Behind the tool discs of a punch press, sheet metal slides over a bristle panel. This part carries that panel. One per machine, 60 a year.

Datum: the discs' axis; heights from the floor.

- The lower disc is 1,140 mm in diameter. Its upper face is at height 880, and the tooling on it rises to 950.
- Four posts, 50 mm in diameter, end at height 910. They have M8 threads 368 mm either side of the axis, at 580 and 760 mm behind it.
- The bristle panel's flat base must lie at height 920, over the whole area and without bumps. Two M5 x 16 screws hold it, 450 mm either side and 660 mm behind; their heads bear 9 mm above its underside.
- Side tables begin 600 mm either side; a guard stands 825 mm behind.
- Support is wanted from 170 mm behind the axis.
- Sheet and panel load it with about 250 N in all.
- It must come off to let tooling out rearward.
- The lead to the switches of the lower disc's locking pin is tied to a mount glued under the plate, 290 mm left of the axis (seen from the front) and 750 mm behind it.

The posts end at 910 and the panel sits at 920, which leaves 10 mm for a flat plate. That is more than 250 N needs, but it takes the whole countersink of the M8 screws, so their heads stay under the panel. It also gives the M5 screws enough thread. Their holes are drilled and tapped right through the 10 mm: the usual three pitches past the screw's tip would end 9.4 mm deep, and leave a floor of 0.6 mm that the drill's point would break through.

It is laser-cut from S235, drilled and painted. The outside is 1,196 x 630 mm, 2 mm clear of each side table and 25 mm clear of the guard.

The front is cut to a 582 mm radius, 12 mm outside the disc's rim, so it clears all the tooling that rises from the disc. This leaves a horn on each side, about 41 mm wide at its tip, which supports the panel beside the disc.

Once the panel is off, cut the switch lead's tie, 50 mm in under the rear edge; four screws then release the plate. Tie the lead up again when the plate goes back. It weighs about 33 kg, so taking it off is a job for two people.

CAD program (OpenSCAD, mm):

```openscad
// Rear centre plate. x is measured from the discs' axis and z from the floor;
// y runs rearward from the frame's front edge, so the discs' axis lies at TURRET_Y.

$fn = 96;
eps = 0.01;

POST_X = 368;  // the posts under this plate
REAR_POST_Y = [3700, 3880];
TURRET_Y = 3120;
TABLE_X = 600;
TABLE_TOP = 920;
BRUSH_BASE = 12;
CENTRE_PLATE = 10;
CENTRE_WIDE = TABLE_X - 2;
CENTRE_REAR_Y = [3290, 3920];
TURRET_HOLE_D = 1164;

CENTRE_SCREW_D = 8;
CENTRE_SCREW_CLEARANCE = 9;
CENTRE_SCREW_LENGTH = 25;

BRUSH_SEAT_Z = TABLE_TOP + BRUSH_BASE - 3;
BRUSH_SCREW_X = 450;
BRUSH_SCREW_Y = 3780;
BRUSH_SCREW_D = 5;
BRUSH_SCREW_LENGTH = 16;
BRUSH_SCREW_PITCH = 0.8;

// A cylinder between two heights.
module barrel(d, z) {
    translate([0, 0, z[0]])
        cylinder(d = d, h = z[1] - z[0]);
}

// Clearance hole and countersink, with the top of the head at z = 0.
module clear_sunk(d, clearance, length) {
    rim = 1.12 * d;
    barrel(clearance, [-length, 0]);
    translate([0, 0, -rim])
        cylinder(r1 = 0, r2 = rim + eps, h = rim + eps);
}

// Threaded hole that runs some pitches past the screw's tip.
module tap(d, length, pitch, spare = 3) {
    barrel(d, [-length - spare * pitch, 0]);
}

difference() {
    translate([-CENTRE_WIDE, CENTRE_REAR_Y[0], TABLE_TOP - CENTRE_PLATE])
        cube([2 * CENTRE_WIDE, CENTRE_REAR_Y[1] - CENTRE_REAR_Y[0], CENTRE_PLATE]);

    // Room for the lower turret
    translate([0, TURRET_Y, 0])
        barrel(TURRET_HOLE_D, [TABLE_TOP - CENTRE_PLATE - 1, TABLE_TOP + 1], $fn = 720);

    for (x = [-POST_X, POST_X], y = REAR_POST_Y)
        translate([x, y, TABLE_TOP])
            clear_sunk(CENTRE_SCREW_D, CENTRE_SCREW_CLEARANCE, CENTRE_SCREW_LENGTH);

    for (x = [-BRUSH_SCREW_X, BRUSH_SCREW_X])
        translate([x, BRUSH_SCREW_Y, BRUSH_SEAT_Z])
            tap(BRUSH_SCREW_D, BRUSH_SCREW_LENGTH, BRUSH_SCREW_PITCH, spare = 5);  // right through the plate
}
```
